At each end of a wire-wound heater tube, this part grips the ceramic and passes 10 A from the wire to a link. The ceramic seat is 80.1 mm across and 32.5 mm long from a shoulder; the 1.7 mm wire, wound on 82.5 mm at a 7 mm lead, runs one turn past that shoulder and is welded here, and the link's M6 bolt, which carries a coil spring, crosses 53 mm from the tube's axis and 18 mm from the shoulder. Everything may reach 425 °C while the ceramic hardly grows and its fired diameter varies by about 1%; 9,000 a year are needed.

Steel round an 80 mm seat outgrows the ceramic by 250 mm × 14.5 × 10⁻⁶ × 385 K, about 1.4 mm of girth, so a closed ring would come loose. This band is split, and its two ears are drawn together by the link's own bolt through its spring, which follows that growth. The ears stand 5 mm apart, more than the 2.5 mm of girth that firing can add or take.

Strip of 1.21 mm brings the outside to 82.5 mm, level with the bed of the winding, so the wire runs on without a step. An 8 mm land without ears takes that last turn and its weld. The ears are 20 mm wide behind it, with a 7 mm hole.

The quantity pays for a compound die that pierces and blanks 304 strip. The ears are then folded and the ring rolled, with a short flat between each fold and the ring.

CAD program (build123d, mm):

```python
"""Terminal band."""

from math import cos, radians, sin
from build123d import *

CLEAR = {3: 3.2, 6: 7, 10: 11, 12: 13.5}  # hole for each bolt size
CORE_D = 82.5
TURNS = 75
LEAD = 7
BAND_T, BAND_LAND, BAND_OPEN, EAR_GAP, EAR_W, EAR_BOLT, EAR_TIP = 1.21, 8, 12, 5, 20, 53, 61
BAND_Z, SEAT_D = (TURNS / 2 - 1) * LEAD, CORE_D - 2 * BAND_T
LINK_Z = BAND_Z + BAND_LAND + EAR_W / 2
UP = (Align.CENTER, Align.CENTER, Align.MIN)
CUT = Mode.SUBTRACT


def band_line():
    """The inner face of one half of a terminal band: ring, short flat, bend, ear."""
    r, a = SEAT_D / 2, radians(BAND_OPEN)
    knee = (r * cos(a) + (r * sin(a) - EAR_GAP / 2) * sin(a) / cos(a), EAR_GAP / 2)
    with BuildLine(mode=Mode.PRIVATE) as line:
        arc = CenterArc((0, 0), r, 180, BAND_OPEN - 180)
        FilletPolyline(arc @ 1, knee, (EAR_TIP, EAR_GAP / 2), radius=2 * BAND_T)
    return line.wire()


with BuildPart() as p:
    with BuildSketch():
        with BuildLine():
            offset(band_line(), BAND_T, side=Side.LEFT)
        make_face()
        mirror(about=Plane.XZ)
    extrude(amount=BAND_LAND + EAR_W, dir=(0, 0, 1))
    with Locations((EAR_TIP, 0)):  # no ears on the land where the wire is welded
        Box(EAR_TIP, (SEAT_D + BAND_T) * sin(radians(BAND_OPEN)), BAND_LAND, align=UP, mode=CUT)
    with Locations(Plane.XZ * Pos(EAR_BOLT, LINK_Z - BAND_Z)):
        Hole(CLEAR[6] / 2)

result = p.part
```
